- Ties a welding positioner to a concrete floor. Datum: the machine's vertical axis; x to the right, y to the rear.
- On top, welded: two plinth pieces within x ±400, y ±405.
- A motor reaches x = 745 and a connector box x = −705; lift trucks must not touch them.
- Screwed on from above: box front, M6 at x −618, y −385, −152, 77, 385; box rear, M6 at x −420, y ±160, ±370; cable clamp, M6 at x −417, y ±116; circuit board, M3 at x −470 ±35, y 320 ±23; earth lugs, M8 at (−560, 365) and (−480, 190).
- Machine 2,500 kg, centred; 1,500 kg may hang 1,186 out along y. A rare overrun twists it with 33 kN m.
- Hired out: levelled and fixed anew on each site. 100 a year.

Everything mounts on one flat face, so this is a laser-cut plate of S235, which welds readily to the plinth.

At 1,700 × 1,200 mm it reaches past motor and box, but it doesn't keep lift trucks off them: wheels climb 20 mm, and forks run ahead of the wheels. A steel guard rail round the plate does that, and is asked of the guarding's designer as a piece of its own: 1,900 × 1,400 mm inside, closed from 30 to 280 mm above the floor, and rated for the site's trucks. Its top is above the motor's at 262 and below the turning work at 324; the box's cables pass under it, forks don't. It stands 205 mm clear of the motor and 245 of the box, so it can give under a knock, and the motor can be drawn out.

The rail goes out with each machine, and each site must anchor it to the floor, over the laid cables, before the machine is used. It doesn't touch the plate, so a knock can't shift the levelled machine, and the plate needs no holes for it. The model below holds only the plate.

The overhanging load pulls with 1,500 × 9.81 × 0.586 = 8.6 kN m about the long edge; the machine's weight holds 2,500 × 9.81 × 0.6 = 14.7. It doesn't tip even before it is anchored.

The twist goes to 24 anchor holes of 18 mm round the rim, 225 apart along each side. Their radii add up to 18.5 m, so each anchor sees 33 / 18.5 = 1.8 kN. Four M20 threads near the corners take jacking screws for levelling.

At 20 mm thick, the M6 and M8 threads end blind, so their screws can't reach the concrete. The corners are clipped by 50.

CAD program (build123d, mm):

```python
"""Floor plate."""

from collections import namedtuple
from functools import cache
from math import hypot
from build123d import *

PLATE_L, PLATE_W, PLATE_T, PLATE_CLIP = 1700, 1200, 20, 50
ANCHOR_PITCH, ANCHOR_X, ANCHOR_Y, JACK_Y = 225, 800, 560, 550
BOX_X = -670
HOOD_T = 2
PANEL_FOOT = 64
BOARD_AT = (-470, 320)
BOARD_HOLES = (35, 23)
BACK_X = -405
BACK_FOOT = 24
BACK_SCREWS = (160, 370)
SADDLE_SIZE = (20, 250, 30)
SADDLE_BOLT = 116
SADDLE_X = BACK_X - HOOD_T - SADDLE_SIZE[0] / 2
EARTH_STUDS = (-560, 365), (-480, 190)  # bond to the frame, the supply's earth; bare under the lugs
PITCH = {3: 0.5, 4: 0.7, 5: 0.8, 6: 1, 8: 1.25, 10: 1.5, 12: 1.75, 16: 2, 20: 2.5}


def corners(x, y, about=(0, 0)):
    return [(about[0] + a * x, about[1] + b * y) for a, b in ((1, 1), (-1, 1), (-1, -1), (1, -1))]


def clipped(width, height, along, up=None):
    """A rectangle with its corners clipped."""
    x, y, up = width / 2, height / 2, up or along
    return [(x, y - up), (x - along, y), (along - x, y), (-x, y - up), (-x, up - y), (along - x, -y), (x - along, -y), (x, up - y)]


def level(z):
    return Plane.XY.offset(z)


Holes = namedtuple("Holes", "kind face spots d depth through head pitch")


def plain(face, spots, d, depth, head=None):
    """Through holes; head is a counterbore (diameter, depth) or a countersink (diameter, None)."""
    return Holes("plain", face, list(spots), d, depth, True, head, None)


def tapped(face, spots, d, depth, through=False, pitch=None):
    return Holes("tap", face, list(spots), d, depth, through, None, pitch or PITCH[d])


def pilot_of(holes):
    """Diameter and full depth of the drill that opens a hole."""
    if holes.kind == "tap":
        return round(holes.d - holes.pitch + 0.01, 1), holes.depth + 2.5 * holes.pitch
    return (holes.d - 0.2, holes.depth + 1.5) if holes.kind == "ream" else (holes.d, holes.depth)


def drill(*patterns):
    """Takes patterns of holes out of the part being built."""
    for holes in patterns:
        r, (pilot, deep) = holes.d / 2, pilot_of(holes)
        form = [(0, 0), (r, 0), (r, -holes.depth)]
        if holes.head:
            wide, sunk = holes.head
            form[1:2] = [(wide / 2, 0), (wide / 2, -sunk), (r, -sunk)] if sunk else [(wide / 2, 0), (r, r - wide / 2)]
        if holes.through:
            form.append((0, -holes.depth))
        else:
            form[-1:] = [form[-1], (pilot / 2, -holes.depth), (pilot / 2, -deep)] if holes.kind == "tap" else [(r, -deep)]
            form.append((0, -deep - 0.3 * pilot))
        cutter = turned(form)
        with Locations(*seats(holes, sunk=False)):
            add(cutter, mode=Mode.SUBTRACT)


def seats(holes, lift=0, sunk=True):
    """Where the heads of the screws bear."""
    deep = holes.head[1] or 0 if holes.head and sunk else 0
    return [holes.face.location * Pos(x, y, lift - deep) for x, y in holes.spots]


def section(points, rounds=(), radius=0):
    """A polygon, with the corners named in rounds filleted."""
    with BuildSketch() as sketch:
        Polygon(*points, align=None)
        if rounds:
            fillet([v for v in sketch.vertices() if any(hypot(v.X - x, v.Y - y) < 0.01 for x, y in rounds)], radius)
    face = sketch.sketch.face()
    return face if face.normal_at().Z > 0 else -face


def turned(profile, rounds=(), radius=0):
    with BuildPart() as part:
        revolve(Plane.XZ * section(profile, rounds, radius), Axis.Z)
    return part.part


ANCHORS = [(ANCHOR_PITCH * k, y) for k in range(-3, 4) for y in (-ANCHOR_Y, ANCHOR_Y)] + [(x, ANCHOR_PITCH * k) for k in range(-2, 3) for x in (-ANCHOR_X, ANCHOR_X)]
PANEL_FOOT_SPOTS = [(BOX_X + PANEL_FOOT - 12, y) for y in (-385, -152, 77, 385)]
BACK_SPOTS = [(BACK_X - BACK_FOOT + 9, way * y) for way in (-1, 1) for y in BACK_SCREWS]
PLATE_HOLES = {
    "anchors": plain(level(PLATE_T), ANCHORS, 18, PLATE_T),
    "jacks": tapped(level(PLATE_T), corners(ANCHOR_X, JACK_Y), 20, PLATE_T, True),
    "panel": tapped(level(PLATE_T), PANEL_FOOT_SPOTS, 6, 11),
    "back": tapped(level(PLATE_T), BACK_SPOTS, 6, 13),
    "saddle": tapped(level(PLATE_T), [(SADDLE_X, -SADDLE_BOLT), (SADDLE_X, SADDLE_BOLT)], 6, 12),
    "board": tapped(level(PLATE_T), corners(*BOARD_HOLES, BOARD_AT), 3, 8),
    "earth": tapped(level(PLATE_T), EARTH_STUDS, 8, 12)}


@cache
def make_floor_plate():
    with BuildPart() as part:
        extrude(section(clipped(PLATE_L, PLATE_W, PLATE_CLIP)), PLATE_T)
        drill(*PLATE_HOLES.values())
    return part.part


result = make_floor_plate()
```
